This is the body-side half of a toy cat's rear left leg. A child swings the leg by hand. Datum: the pivot's axis on the leg's joint; x forward, y up, z toward the body, in millimetres.

- Pivot: its key enters from the body side, from z 11.5 to 5.5. It is 11.2 round with flats 8.6 apart across x. Its 2.2 mm screw passes at (0, 2.1) into a boss of the outer shell that ends at z 4.
- Outer shell: joint at z 0. It has 2.2 mm pins, 2.5 long, at (-12.6, -9.2) and (4.9, -13.6), and screw bosses ending at z 0 at (-36, -47.8) and (-1.3, -33.1).
- Screws go in from the body side, heads 4.2 across and sunk.
- The body's seat lies at z 11.5; the thigh swings past it 30 degrees each way.
- Loads: 0.2 N m turning; 90 N sideways at the wheel, 58 from the pivot.
- 100,000 a year.

The leg must turn with its pivot, so the shell has a socket with flats 8.65 mm apart that fits the key. Turning torque goes through the flats and not through the screw. The socket's floor is 1.5 mm thick and fills the space from z 5.5 to z 4. The pivot's screw therefore clamps it between key and boss, which makes the joint stiff against the sideways pull. The floor also has a 4.6 x 3.5 mm window.

The shell is ABS, moulded with 1.8 mm walls, and all its features run along z. Two posts 7.6 mm across meet the outer shell's bosses at the joint. Each holds a 5 mm well that sinks the screw's head on the side nobody sees.

Two bosses with 2.35 mm holes take the pins. The thigh's face stays about 0.2 mm clear of the body's seat.

The model, in FreeCAD:

```python
"""Rear left inner."""

import math

import FreeCAD as App
import Part
from FreeCAD import Vector

SEAM_Z = 75  # the torso's level seam runs through all four leg pivots
PIVOT_X = -38
SEAT_Y = 30.5  # the torso's round seats for the front thighs
LEG_Y = 42  # the seam between a front leg's two shells
WHEEL_X = -64
WHEEL_R = 23.2
FORWARD = -1  # the way that the paw lies from the pivot
THIGH_ANGLE = 14  # from upright
SHIN_ANGLE = 35
THIGH = [(-20.5, 0), (-10, -16, 16.5, 10.5, 8), (0, -17.5, 18.5, 11.2, 11), (12, -15, 18, 11.2, 12), (24, -9.5, 14, 10, 9), (35, 3)]
THIGH_FULL = 3.2
SHIN = [(-42, 0), (-33, -13.5, 13.5, 9, 9), (-24, -16.5, 16.5, 9.8, 11), (-11, -18, 18, 9.5, 12), (-1, -17.5, 17.5, 8, 12.8), (7, -13.5, 13.5, 6, 11.5), (14.5, 0)]
SHIN_FULL = 2.7
KNEE_BLEND = 2
DRAFT, RIB_DRAFT = 1, 0.7  # degrees
LEAN = math.tan(math.radians(DRAFT))
Z_AXIS = Vector(0, 0, 1)


def last_at(values, value):
    """The index of the last of these rising values that is not above value."""
    return sum(v <= value for v in values) - 1


def stations(rows, wall, count=21):
    """Sections (place, middle, half width, below, above) at even turns from tip to tip, on smooth curves through the rows, less a wall."""
    centre, reach = (rows[0][0] + rows[-1][0]) / 2, (rows[-1][0] - rows[0][0]) / 2
    turns = [math.acos((centre - r[0]) / reach) for r in rows[1:-1]]
    keys = [((r[1] + r[2]) / 2, *(v / math.sin(t) for v in ((r[2] - r[1]) / 2, r[3], r[4]))) for r, t in zip(rows[1:-1], turns)]
    turns, keys = [0, *turns, math.pi], [(rows[0][1], *keys[0][1:]), *keys, (rows[-1][1], *keys[-1][1:])]
    steps = [b - a for a, b in zip(turns, turns[1:])]
    rates = [[(v - u) / h for u, v in zip(a, b)] for a, b, h in zip(keys, keys[1:], steps)]
    slopes = [[0] * 4, *([(p * k + q * h) / (h + k) for p, q in zip(a, b)] for a, b, h, k in zip(rates, rates[1:], steps, steps[1:])), [0] * 4]

    def at(turn):
        i = last_at(turns, turn)
        t, h = (turn - turns[i]) / steps[i], steps[i]
        key = [(1 + 2 * t) * (1 - t) ** 2 * a + t * (1 - t) ** 2 * h * p + t * t * (3 - 2 * t) * b + t * t * (t - 1) * h * q for a, b, p, q in zip(keys[i], keys[i + 1], slopes[i], slopes[i + 1])]
        return (centre - reach * math.cos(turn), key[0], *(v * math.sin(turn) for v in key[1:]))

    found = []
    for k in range(count):
        turn = 0.05 + (math.pi - 0.1) * k / (count - 1)
        here, before, after = at(turn), at(turn - 0.01), at(turn + 0.01)
        rise = [math.atan2(b - a, after[0] - before[0]) for a, b in zip(before[2:], after[2:])]
        found.append((here[0] + wall * math.sin(rise[0]), here[1], *(v - wall * math.cos(r) for v, r in zip(here[2:], rise))))
    return found


def spline(points, ways):
    """A smooth cubic through points at the parameters 0, 1, 2 and so on, with these derivatives at its two ends."""
    first, last = points[0] + ways[0] * (1 / 3), points[-1] - ways[1] * (1 / 3)
    inner = [p * 6 for p in points[1:-1]]
    inner[0] = inner[0] - first * 1.5
    inner[-1] = inner[-1] - last * 1.5
    pivots = [3.5, *[4.0] * (len(inner) - 2), 3.5]
    for i in range(1, len(inner)):
        inner[i] = inner[i] - inner[i - 1] * (1 / pivots[i - 1])
        pivots[i] -= 1 / pivots[i - 1]
    inner[-1] = inner[-1] * (1 / pivots[-1])
    for i in range(len(inner) - 2, -1, -1):
        inner[i] = (inner[i] - inner[i + 1]) * (1 / pivots[i])
    curve = Part.BSplineCurve()
    curve.buildFromPolesMultsKnots(
        [points[0], first, *inner, last, points[-1]],
        [4, *[1] * len(inner), 4],
        [float(k) for k in range(len(points))],
        False,
        3,
    )
    return curve.toShape()


def arch(x, middle, half, high, full):
    """Half a section, standing on the seam, with draft from the seam on."""
    lean = min(1.5 * LEAN * abs(high), 0.2 * half)
    fine = [Vector(x, middle + half, 0)]
    for k in range(1, 200):
        c, s = math.cos(k * math.pi / 200), math.sin(k * math.pi / 200)
        r = (abs(c) ** full + s ** full) ** (-1 / full)
        fine.append(Vector(x, middle + (half - lean * r * s) * r * c, high * r * s))
    fine.append(Vector(x, middle - half, 0))
    run = [0]
    for a, b in zip(fine, fine[1:]):
        run.append(run[-1] + (b - a).Length)
    points = [fine[0]]
    for k in range(1, 14):
        s = run[-1] * k / 14
        i = last_at(run, s)
        points.append(fine[i] + (fine[i + 1] - fine[i]) * ((s - run[i]) / (run[i + 1] - run[i])))
    points.append(fine[-1])
    ways = [Vector(0, -lean, way * high).normalize() * (run[-1] / 14) for way in (1, -1)]
    return Part.Wire([spline(points, ways), Part.makeLine(fine[-1], fine[0])])


def closed(arches):
    """Lofts arches that stand on z = 0, and closes the loft with a true plane there."""
    loft = Part.makeLoft(arches, True, False, False, 8)
    seam = min(loft.Faces, key=lambda f: f.BoundBox.ZLength)
    flat = Part.makeFace(seam.OuterWire, "Part::FaceMakerBullseye")
    shell = Part.Shell([flat, *(f for f in loft.Faces if not f.isSame(seam))])
    shell.sewShape()
    return Part.Solid(shell.Shells[0])


def form(rows, full, wall=0.0):
    """The half of a form that lies below its seam, z = 0; with a wall."""
    return closed([arch(x, middle, half, -below, full) for x, middle, half, below, above in stations(rows, wall)])


# Leg pieces are those of a right leg: x forward and y up from the pivot, z outward from the leg's seam.
WHEEL_AT = Vector(WHEEL_X - PIVOT_X, WHEEL_R - SEAM_Z, 0)


def limb(rows, full, wall, at, angle):
    """A form that hangs from at, and leans by angle toward the paw."""
    rows = [(r[0], FORWARD * r[1]) if len(r) == 2 else (r[0], *sorted((FORWARD * r[1], FORWARD * r[2])), *r[3:]) for r in rows]
    return form(rows, full, wall).rotated(Vector(0, 0, 0), Z_AXIS, FORWARD * angle - 90).translated(at)


def leg_form(wall=0.0):
    thigh = limb(THIGH, THIGH_FULL, wall, Vector(0, 0, 0), THIGH_ANGLE)
    shin = limb(SHIN, SHIN_FULL, wall, WHEEL_AT, SHIN_ANGLE)
    leg = thigh.fuse(shin).removeSplitter()
    if not wall:
        creases = [e for e in leg.Edges if abs(e.valueAt(e.getParameterByLength(e.Length / 2)).z) > 3]
        leg = leg.makeFillet(KNEE_BLEND, creases)
    return leg


LEG_WALL = 1.8
CLEAR, BOSS, POST, FLOOR = 2.5, 4.6, 7.6, 1.6  # for 2.2 tapping screws
WELL = 5
PIVOT_D = 11.2
PIVOT_KEY = 6
PIVOT_FLATS = 8.6
PIVOT_SCREW, PIVOT_WIRE, PLUG_WINDOW = 2.1, -1.95, (4.6, 3.5)  # the screw lies above the axis, the window below it, which only a front leg needs, for its motor's plug
SHIN_SCREWS = [(-2.5, 10.5, 0), (29.5, -9.5, 0)]  # up the shin, across it toward the paw's side, and z where post and boss meet
THIGH_PINS, PIN_D = [(12, 10), (12, -8)], 2.2
SOCKET_Z, SOCKET_FLOOR = SEAT_Y - LEG_Y + PIVOT_KEY, 1.5


def peg(d, at, tip, root, draft=RIB_DRAFT):
    """A round boss or core pin along z that is d across at its tip and grows toward its root."""
    high = abs(root - tip)
    return Part.makeCone(d / 2, d / 2 + high * math.tan(math.radians(draft)), high, Vector(*at, tip), Vector(0, 0, root - tip))


def rod(d, at, z0, z1):
    return Part.makeCylinder(d / 2, abs(z1 - z0), Vector(*at, min(z0, z1)))


def rib(size, at, tip, root, draft=RIB_DRAFT):
    """A rib or pocket along z that has this size at its tip and grows toward its root."""
    high = abs(root - tip)
    grow, way = high * math.tan(math.radians(draft)), math.copysign(1, root - tip)
    x, y = size[0] / 2, size[1] / 2
    wedge = Part.makeWedge(-x, 0, -y, -y - grow, -x - grow, x, high, y, y + grow, x + grow)
    return wedge.rotated(Vector(0, 0, 0), Vector(1, 0, 0), 90 * way).translated(Vector(*at, tip))


def pilot(at, mouth, end, d):
    """A cored hole that is d across at its mouth."""
    return peg(d, at, mouth, end, -RIB_DRAFT)


def well(at, joint, root):
    """The well for a screw's head, whose floor ends at joint."""
    return peg(WELL, at, joint + math.copysign(FLOOR, root - joint), root)


def plug_window(z0, z1):
    """In a front leg it passes the motor's plug through the thigh's socket and the pivot. A rear leg has no motor, and nothing passes here."""
    window = rib(PLUG_WINDOW, (0, PIVOT_WIRE), z0, z1)
    return window.makeFillet(0.5, [e for e in window.Edges if e.BoundBox.ZLength > abs(z1 - z0) / 2])


def shin_screws():
    # x up the shin from the wheel's axis
    place = App.Placement(WHEEL_AT, App.Rotation(Z_AXIS, 90 + FORWARD * SHIN_ANGLE))
    spots = [(place.multVec(Vector(up, -FORWARD * across, 0)), z) for up, across, z in SHIN_SCREWS]
    return [((p.x, p.y), z) for p, z in spots]


def thigh_pins():
    turn = App.Rotation(Z_AXIS, FORWARD * THIGH_ANGLE)
    spots = [turn.multVec(Vector(FORWARD * across, -down, 0)) for down, across in THIGH_PINS]
    return [(p.x, p.y) for p in spots]


def socket(grow=0.0):
    """Keys the pivot to the thigh."""
    key = peg(PIVOT_D + 0.1 + 2 * grow, (0, 0), SOCKET_Z + grow, -16)
    return key.common(rib((PIVOT_FLATS + 0.05 + 2 * grow, 20), (0, 0), SOCKET_Z + grow, -16))


def inner_leg():
    room = leg_form(LEG_WALL)
    room = room.cut(socket(SOCKET_FLOOR))
    for at in thigh_pins():
        room = room.cut(peg(BOSS, at, 0, -16).cut(pilot(at, 0, -16, PIN_D + 0.15)))
    for at, z in shin_screws():
        room = room.cut(peg(POST, at, z, -16))
    room = room.removeSplitter()

    shell = leg_form().cut(room)
    shell = shell.cut(socket())
    for at, z in shin_screws():
        shell = shell.cut(well(at, z, -16))
    for at, z in [*shin_screws(), ((0, PIVOT_SCREW), SOCKET_Z + SOCKET_FLOOR)]:
        shell = shell.cut(rod(CLEAR, at, z - 3, z))
    shell = shell.cut(plug_window(SOCKET_Z - 1, SOCKET_Z + 2))
    return shell.removeSplitter()


right = inner_leg()
left = right.mirror(Vector(0, 0, 0), Z_AXIS)

result = left
Part.show(result)
```
